- Main length of a drilling mast, on which a carriage with the rotary heads runs.
- Datum: the middle of its front face at the lower end, y rearward, z up.
- A flange for the mast's upper length sits on its end at z = 5275.
- Square guide rails, 40 mm, are welded along both sides.
- The cylinder that slides the mast, and alone holds it lengthwise when its foot is off the ground, is pinned to a seat on its side, at x = 325, y = 190, z = 3650.
- The feed chain, 61 mm wide and 48 mm high, returns inside with its centreline at y = 148.
- The drill axis is at y = −520.
- Loads at relief: 74 kN along the drill axis and 20 kNm of twist, with both heads turning the same way.
- Five straps hold hoses to its back, at z = 720 and every 650 mm above. Each needs two M6 fixings at x = ±98.
- Mud and rain. 40 a year.

The beam has to bend, twist and house a chain, which points to a closed box. Rectangular tube in S355, 250 × 200 × 8 mm, is sawn to 5,275 mm. Bought tube saves the four long welds of a plate box, and the warping they bring.

The 200 mm depth leaves 20 mm between the returning chain and the back wall. The pull acts 620 mm from the tube's centre, so it bends the beam with 74 × 0.62 = 46 kNm. On a section modulus of about 436,000 mm³ that is 106 MPa. In a pull the chain's return strand presses the tube with the same 74 kN again, so direct load adds up to 148 kN on 6,780 mm², or 22 MPa. The sliding cylinder holds the mast 325 mm to one side, which bends the beam sideways with 74 × 0.325 = 24 kNm: 49 MPa on a modulus of about 492,000 mm³. Together these make 177 MPa, half of the steel's yield point of 355 MPa. The twist adds about 27 MPa of shear. Flat sides give the rails a straight seat.

The ten strap holes are threaded M6 straight into the 8 mm back wall, since no nut could be reached inside.

The part in CadQuery (millimetres):

```python
"""Lower beam. The origin is the middle of the tube's section at its lower end, 100 behind the front face."""

import cadquery as cq

EDGE_BREAK = 0.3  # on the cut edges that a hand meets
MAST_BOX = (250, 200, 8)  # width, height and wall of a hollow section to EN 10219
BEAM_FROM = 300
SPLICE_Z = 5600
SPLICE_T = 25
MAST_W, MAST_D, MAST_WALL = MAST_BOX
HOSE_STRAP_ZS = [1020 + 650 * k for k in range(5)]
HOSE_STRAP_SCREWS = [(-196 / 2, 0), (196 / 2, 0)]


def hollow(w, h, wall, length):
    outer = cq.Workplane("XY").rect(w, h).extrude(length).edges("|Z").fillet(2 * wall)
    inner = cq.Workplane("XY").rect(w - 2 * wall, h - 2 * wall).extrude(length).edges("|Z").fillet(wall)
    return outer.cut(inner)


beam = (
    hollow(MAST_W, MAST_D, MAST_WALL, SPLICE_Z - SPLICE_T - BEAM_FROM)
    .faces("|Z")
    .edges()
    .chamfer(EDGE_BREAK)
)

screw_holes = (
    cq.Workplane("XZ", origin=(0, MAST_D / 2, 0))
    .pushPoints([(x, y + z - BEAM_FROM) for z in HOSE_STRAP_ZS for x, y in HOSE_STRAP_SCREWS])
    .circle(6 / 2)
    .extrude(MAST_WALL)
)

result = beam.cut(screw_holes)
```
